A lengthwise bar under an optical bench that holds laser tubes and scanners in a field robot.

- Datum: centre of the first cross bar; x along the runner.
- Four cross bars, 30 mm wide and 40 mm high, rest on top at x = 0, 276, 598 and 1,398. Each is held by an M8 x 55 screw from above.
- Two rubber mounts stand below, at x = 348 and 1,118, with M8 tapped tops.
- Each crossing brings about 100 N.
- A steady sag below 1 mm is trimmed out when the optics are aligned.
- Dry, inside a closed body. 40 a year.

Sag matters more than strength. The first cross bar overhangs its mount by 348 mm, and 100 N there bends a 30 x 40 mm bar of 6061 by about 0.4 mm, within what alignment can trim out. The stress stays under 10 MPa, even at the screw hole over the mount.

Flat bar of that size comes as stock, so the runner is only sawn to 1,428 mm, half a cross bar's width beyond the outer screws. The rest is drilling in a jig.

The cross bars' screws reach 15 mm below their undersides, and I tap M8 18 mm deep for them. The mounts are screwed from above through 9 mm holes, whose heads lie in the gaps between the cross bars, so a key still reaches them with the bars in place.

CAD program (FreeCAD, mm):

```python
"""Bench runner. The first cross bar's centre, the brief's datum, lies at x = -498 here; z = 0 is the underside."""

import FreeCAD as App
import Part
from FreeCAD import Vector

PITCH = {3: 0.5, 4: 0.7, 5: 0.8, 6: 1, 8: 1.25, 10: 1.5, 12: 1.75, 16: 2, 20: 1.5, 22: 1.5, 40: 1.5, 60: 2}
CLEAR = {3: 3.4, 4: 4.5, 5: 5.5, 6: 6.6, 8: 9, 10: 11, 12: 13.5, 16: 17.5}
DOWN = Vector(0, 0, -1)
DECK_SEAM = 620
JOIST_X = (-900, -DECK_SEAM, -150, DECK_SEAM)
HEAD_X = -380
BENCH_W = 30
BENCH_H = 40
BASE_ROWS = (-118, 158)
SADDLE_X = (100, 900)
CROSS_BEAM_X = (*(HEAD_X + x for x in BASE_ROWS), *SADDLE_X)


def drill(part, points, way, d, depth):
    """Holes in the part, from the points along the way."""
    return part.cut([Part.makeCylinder(d / 2, depth, p, way) for p in points])


def tap(part, points, way, d, depth):
    """Blind tapped holes; the core runs three pitches deeper."""
    part = drill(part, points, way, d, depth)
    return drill(part, points, way, d - PITCH[d], depth + 3 * PITCH[d])


beam = Part.makeBox(
    CROSS_BEAM_X[-1] - CROSS_BEAM_X[0] + BENCH_W,
    BENCH_W,
    BENCH_H,
    Vector(CROSS_BEAM_X[0] - BENCH_W / 2, -BENCH_W / 2, 0),
)
beam = tap(beam, [Vector(x, 0, BENCH_H) for x in CROSS_BEAM_X], DOWN, 8, 18)
beam = drill(beam, [Vector(x, 0, BENCH_H + 1) for x in JOIST_X[2:]], DOWN, CLEAR[8], BENCH_H + 2)

result = beam.removeSplitter()
Part.show(result)
```
